A guide roller turns on a pin held between two fork cheeks. Your part closes the lower end: it screws onto the pin, fills the cheek's hole and clamps the inner rings of the roller's bearings.

Take the cheek's outer face as datum. The cheek is 3.5 mm thick with a 5.5 mm hole. The bearing's inner ring begins 4 mm in; its shoulder is 5.6 mm across, and the outer ring must stay free. The pin's M3 thread runs from 3 mm inside the datum to 1.5 mm outside it, and its 4 mm seat for the bearings ends 4.2 mm inside.

Level with this end, a ring passes 13.5 mm from the pin's axis. In a bump the cheek takes about 90 N across the pin and some 80 N along it.

It is undone with a spanner when rollers are changed. Dry indoor use; eight a year.

The part must be a bush and a nut at once, so it is a headed sleeve with an M3 thread right through, turned from stainless 303 bar.

The shank is 5.48 mm across, an easy push into the 5.5 mm hole. It is 4.3 mm long. At 4 mm it would pass the 3.5 mm cheek and reach the inner ring just as the head meets the cheek. That leaves no margin: each bearing may be 0.12 mm narrow, and then the head bends the fork before the bearings are clamped. The thread's mouth at that end is countersunk to 4 mm. The pin's seat ends only 0.2 mm inside the inner ring, so with two narrow bearings a flat end would stop on the seat; the countersink clears it, and ends before the pin's thread begins. The head stands 0.3 mm off the cheek, more than the 0.24 mm that two narrow bearings take up, and the clamp goes into the bearings. Only 0.06 mm is then left, so the shank may be turned up to 0.1 mm long, but not short. The roller can shift by that 0.3 mm, or 0.4 mm with the longest shank, within the 0.5 mm between bearing and cheek. At 5.48 mm the shank also stays inside the ring's 5.6 mm shoulder and can't rub on the outer ring.

Across the pin, 90 N on 5.48 × 3.5 mm is under 5 MPa.

The head is 9 mm across and 2 mm thick, well clear of the passing ring, and takes the load along the pin. Two flats, 7 mm apart, fit a spanner. The pin's thread engages over 4.5 mm and ends 0.8 mm below the head's face.

The model, in build123d:

```python
"""Roller nut. z runs along the pin from the middle of the roller; the cheek's outer face is z = -9, and the head lies below it."""

from build123d import *

SLIP = 0.02  # off a shaft or spigot that is pushed in by hand
EDGE = 0.3  # lead-in chamfers
B684 = (4, 9, 4, 5.6)
ROLLER_RIB = 2
ROLLER_L = 2 * B684[2] + ROLLER_RIB
PIN_D = 5.5
PIN_HEAD = 9
PIN_HEAD_T = 2
PIN_NUT_AF = 7
CLAMP_ROOM = 0.3  # the head stands this far off the cheek, so that it clamps the bearings and not the fork
ARM_H = 18


def stepped(start, steps, way=1, square=None):
    """(r, z) along a row of (diameter, end) steps, with its sharp corners chamfered. way: 1 for a shaft, -1 for a bore; square: a diameter that keeps its whole faces."""
    points = []
    for k, (d, end) in enumerate(steps):
        r, begin = d / 2, steps[k - 1][1] if k else start
        cut = min(EDGE, (end - begin) / 3)
        before, after = (d != square and (way * (d - steps[n][0]) > 3 * cut if 0 <= n < len(steps) else True) for n in (k - 1, k + 1))
        points += [(r - way * cut, begin), (r, begin + cut)] if before else [(r, begin)]
        points += [(r, end - cut), (r - way * cut, end)] if after else [(r, end)]
    return points


def half_section(outside, bore=None):
    """The sketch that a turned piece is revolved from."""
    inside = bore or [(0, outside[0][1]), (0, outside[-1][1])]
    with BuildSketch(Plane.XZ) as half:
        Polygon(*outside, *inside[::-1], align=None)
    return half.sketch


ROLLER_NUT = stepped(-ARM_H / 2 - CLAMP_ROOM - PIN_HEAD_T, [(PIN_HEAD, -ARM_H / 2 - CLAMP_ROOM), (PIN_D - SLIP, -ROLLER_L / 2)])

with BuildPart() as nut:
    revolve(half_section(ROLLER_NUT), Axis.Z)
    Box(PIN_NUT_AF, 2 * PIN_HEAD, 2 * ARM_H, mode=Mode.INTERSECT)  # spanner flats
    with Locations((0, 0, -ROLLER_L / 2)):
        CounterSinkHole(3 / 2, B684[0] / 2, counter_sink_angle=90)  # the thread's mouth clears the end of the pin's seat

result = nut.part
```
